Lower half of a small gearbox that drives a cleaning robot's wheels and brushes. Datum: output spindle axis, z up from the plate below; mm.

1. Plate: has an 8.2 hole, 2 deep, on the spindle axis, to centre you.
2. Spindle: 3.0, turning; its gear's underside is at z 2.2.
3. At y −10.97: fixed 2.0 pins, 18 long, at x −31 and −18.5, feet at z 1.4, gears from z 8.6 and 5.4. Turning 2.0 shafts at x −6 (gear from z 2.2) and x 6. A press anvil must reach both shafts from below. Gears, the spindle's too, are up to 19.7 across.
4. Motor: flat-sided can, 20.1 wide and 15.1 high, each up to 0.3 larger, 25 long; axis at y −10.97, z 11.2, front face at x −46, boss 6.1. On its rear, a boss up to 10 and a terminal 6.6 to each side of the axis.
5. Posts for 2.6 screws: tops at z 9.6, at (20, 2), (−23, 8), (−52, −30).
6. A cover will follow your rim.
7. Tooth forces 5 N; greased; 100,000 yearly.

With tooth forces of 5 N, the shafts can run directly in the moulding. PA6 is tough and wears well against greased steel, so no bushes are needed.

The case is a tray with 1.6 mm walls that parts at z 11.2, the motor's axis. Half the motor lies in each half of the box, and the mould needs no slide.

The two pins are pressed into bores of 1.97 mm and stop on their floors. The turning shafts get 2.14 mm bores that are open below, for the anvil. Three of these four bosses end just under a gear. The spindle's bearing continues downward as an 8 mm spigot, which centres the case in the plate.

Two bulkheads cradle the motor with 0.25 mm of play, enough for the larger cans. Small crush ribs take up that play on the flats. A third bulkhead holds the front boss. Three lugs reach the posts, and three more carry low spigots and pilot holes for the cover.

CAD program (CadQuery, mm):

```python
"""Gearbox case. The brief's datum, on the spindle axis at the plate's top, lies here at (0, 104.5, 17)."""

import math
import cadquery as cq

WALL = 2
THIN = 1.6  # wall of the inner mouldings
DRAFT, PIN_DRAFT = 0.7, 0.6
SHUT_DRAFT = 3  # of edges along which a mould's halves shut on each other
GEAR_TIGHT = 0.015  # press fits in acetal and PA6, as a share of the diameter
LOOSE = 0.14  # steel shafts in greased moulded bores, on the diameter
PLAY = 0.15  # end play of gears and pulleys, each side
SMALL = 2.2
LARGE = 2.6
TURRET_Y = 104.5
WELL_DEPTH = 15
SPINDLE_D = 3
MODULE = 0.5
PINION = 12
WHEEL = 38
TWIN = 24
STAGE = MODULE * (PINION + WHEEL) / 2
TWIN_X = MODULE * TWIN / 2
GEAR_Y = TURRET_Y - math.sqrt(STAGE**2 - TWIN_X**2)
THIRD_X, SECOND_X, FIRST_X = (-TWIN_X - k * STAGE for k in range(3))
PINION_W = 3.6
GEAR_HUB_D = 4.4
CASE_Z = WELL_DEPTH + WALL
OUTPUT_Z, THIRD_Z, SECOND_Z = 19.2, 22.8, 26
THRUST_PLAY = 0.05  # behind the first bevel gear, which its pinion pushes up
MOTOR_Z = 28.2
PIN_D = 2
PIN_Z = 18.4
IDLER_BOSS_Z = 21.5
CRADLE_PLAY, CRADLE_XS, END_BOSS_D = 0.25, (-4, -16), 10.5  # takes 130 cans to 20.4 x 15.4, with a rear boss to 10
MOTOR_X = FIRST_X - 15
CASE_SCREWS = [(-30, GEAR_Y - 15.2, 90), (-45, GEAR_Y + 15.2, 270), (16.2, GEAR_Y - 2, 180)]  # x, y, way to the wall
SPIGOT_D = 3.9
SPIGOT_H = 0.9
CASE_FEET = [(20, TURRET_Y + 2, 180), (-23, GEAR_Y + 19, 270), (-52, GEAR_Y - 19, 90)]
MOTOR_BOSS_D = 6.1
DRIVE_CAN_D = 20.1
DRIVE_CAN_FLATS = 15.1
DRIVE_CAN_L = 25
SLOPE, PIN_SLOPE = (math.tan(math.radians(angle)) for angle in (DRAFT, PIN_DRAFT))


def turned(*corners):
    """The revolve about z of an outline in (r, z)."""
    return cq.Workplane("XZ").polyline(corners).close().revolve(360, (0, 0, 0), (0, 1, 0))


def post(d, root, tip, lead=0.3):
    """A drafted boss or peg, d across at its chamfered tip."""
    way = math.copysign(lead, tip - root)
    return turned((0, root), (d / 2 + SLOPE * abs(tip - root), root), (d / 2, tip - way), (d / 2 - lead, tip), (0, tip))


def bore(d, mouth, end, lead=0.3):
    """A pin hole with a lead-in at its mouth."""
    way = math.copysign(lead, end - mouth)
    return turned((0, mouth), (d / 2 + lead, mouth), (d / 2, mouth + way), (d / 2, end), (0, end))


def bearing(d, mouth, end, lead=0.3):
    """A drafted hole with a lead-in, d across at its far end."""
    way, r = math.copysign(lead, end - mouth), d / 2 + PIN_SLOPE * abs(end - mouth)
    return turned((0, mouth), (r + lead, mouth), (r, mouth + way), (d / 2, end), (0, end))


def pilot(screw, mouth, end):
    """The hole for a tapping screw, 0.8 d across where its thread bites."""
    return bearing(0.8 * screw - 2 * PIN_SLOPE * (abs(end - mouth) - 3), mouth, end)


def pressed(d):
    """The bore that grips a shaft of diameter d."""
    return d - round(GEAR_TIGHT * d, 2)


def lug(width, reach, depth):
    """An ear round the z axis, down from the parting, that runs to a wall at x = reach."""
    r = width / 2
    return (
        cq.Workplane(origin=(0, 0, MOTOR_Z))
        .moveTo(0, -r)
        .lineTo(reach, -r)
        .lineTo(reach, r)
        .lineTo(0, r)
        .threePointArc((-r, 0), (0, -r))
        .close()
        .extrude(-depth, taper=DRAFT)
    )


def placed(body, x, y, angle):
    return body.rotate((0, 0, 0), (0, 0, 1), angle).translate((x, y, 0))


def case_plan(grow=0.0):
    """The case's outline at the parting, ready to extrude."""
    end, half, front = MOTOR_X - DRIVE_CAN_L - 0.15, 11, TURRET_Y + 11.3
    corners = [  # x, y, corner radius
        (end, GEAR_Y - half, 1),
        (12, GEAR_Y - half, 6),
        (12, front, 11),
        (-8, front, 10),
        (-16, GEAR_Y + half, 5),
        (end, GEAR_Y + half, 1),
    ]
    wire = cq.Wire.makePolygon([cq.Vector(x, y, MOTOR_Z) for x, y, _ in corners], close=True)
    for x, y, radius in corners:
        corner = cq.selectors.NearestToPointSelector((x, y, MOTOR_Z)).filter(wire.Vertices())
        wire = wire.fillet2D(radius, corner)
    if grow:
        wire = wire.offset2D(grow)[0]
    return cq.Workplane(origin=(0, 0, MOTOR_Z)).add(wire).toPending()


def drive_can(length, grow=0.0):
    place = cq.Workplane("YZ", origin=(MOTOR_X, GEAR_Y, MOTOR_Z))
    flats = place.box(2 * DRIVE_CAN_D, DRIVE_CAN_FLATS + 2 * grow, 2 * length, combine=False)
    return place.circle(DRIVE_CAN_D / 2 + grow).extrude(-length).intersect(flats)


def motor_window():
    """In the end wall, for the motor's terminals and rear boss."""
    centre = (MOTOR_X - DRIVE_CAN_L - 1, GEAR_Y, MOTOR_Z)
    return (
        cq.Workplane("YZ", origin=centre)
        .circle(END_BOSS_D / 2)
        .extrude(2, both=True)
        .union(cq.Workplane(origin=centre).rect(4, 17).extrude(-3.3))
        .intersect(cq.Workplane(origin=centre).rect(4, 17).extrude(-END_BOSS_D, taper=SHUT_DRAFT))
    )


def case_half():
    """A tray from the parting at the motor's axis to z = CASE_Z, with the motor's cradle."""
    depth = MOTOR_Z - CASE_Z
    half = case_plan(THIN).extrude(-depth, taper=DRAFT).faces("<Z").edges().fillet(1)
    half = half.cut(case_plan().extrude(THIN - depth, taper=DRAFT))
    cradle = (
        cq.Workplane(origin=(MOTOR_X, GEAR_Y, CASE_Z + 1.2))
        .pushPoints([(x, 0) for x in (0.8, *CRADLE_XS)])
        .rect(1.5, 23.4)
        .extrude(depth - 1.2, taper=DRAFT)
    )
    crush_ribs = (  # crush ribs grip the can's flats
        cq.Workplane(origin=(MOTOR_X, GEAR_Y, MOTOR_Z - DRIVE_CAN_FLATS / 2 - CRADLE_PLAY))
        .pushPoints([(x, y) for x in CRADLE_XS for y in (-4, 4)])
        .rect(1.2, 1.2)
        .extrude(CRADLE_PLAY + 0.04, taper=45)
    )
    motor_boss = (
        cq.Workplane("YZ", origin=(MOTOR_X, GEAR_Y, MOTOR_Z))
        .circle(MOTOR_BOSS_D / 2 + 0.05)
        .extrude(3, both=True)
    )
    return (
        half.union(cradle)
        .cut(drive_can(DRIVE_CAN_L, CRADLE_PLAY))
        .union(crush_ribs)
        .cut(motor_boss)
        .cut(motor_window())
    )


case = case_half()

for x, top in ((SECOND_X, SECOND_Z - PINION_W - PLAY), (FIRST_X, SECOND_Z + 3.2 - PINION_W - 2 * PLAY + THRUST_PLAY)):
    # the plain pins are pressed to the floor, and their gears run on them
    case = case.union(post(GEAR_HUB_D, CASE_Z + 1, top, 0.2).translate((x, GEAR_Y, 0)))
    case = case.cut(bore(pressed(PIN_D), top, PIN_Z).translate((x, GEAR_Y, 0)))

for x, top in ((THIRD_X, THIRD_Z - PINION_W - PLAY), (TWIN_X, IDLER_BOSS_Z)):
    # open below, for an anvil under each shaft
    case = case.union(post(GEAR_HUB_D, CASE_Z + 1, top, 0.2).translate((x, GEAR_Y, 0)))
    case = case.cut(bearing(PIN_D + LOOSE, top, CASE_Z).translate((x, GEAR_Y, 0)))

# the spindle's bearing centres the case in the plate
case = (
    case.union(post(6, CASE_Z + 1, OUTPUT_Z - PLAY).translate((0, TURRET_Y, 0)))
    .union(post(8, CASE_Z + 1, WELL_DEPTH + 0.1, 0.4).translate((0, TURRET_Y, 0)))
    .cut(bearing(SPINDLE_D + LOOSE, OUTPUT_Z - PLAY, WELL_DEPTH).translate((0, TURRET_Y, 0)))
)

screw_lug = (
    lug(5.2, 3.4, 6.5)
    .union(post(SPIGOT_D, MOTOR_Z, MOTOR_Z + SPIGOT_H, 0.2))
    .cut(pilot(SMALL, MOTOR_Z + SPIGOT_H, MOTOR_Z - 6.5))
)
for spot in CASE_SCREWS:
    case = case.union(placed(screw_lug, *spot))

foot = lug(8, 7.2, THIN).cut(bore(LARGE + 0.3, MOTOR_Z, MOTOR_Z - THIN, 0.2))
for spot in CASE_FEET:
    case = case.union(placed(foot, *spot))

result = case
```
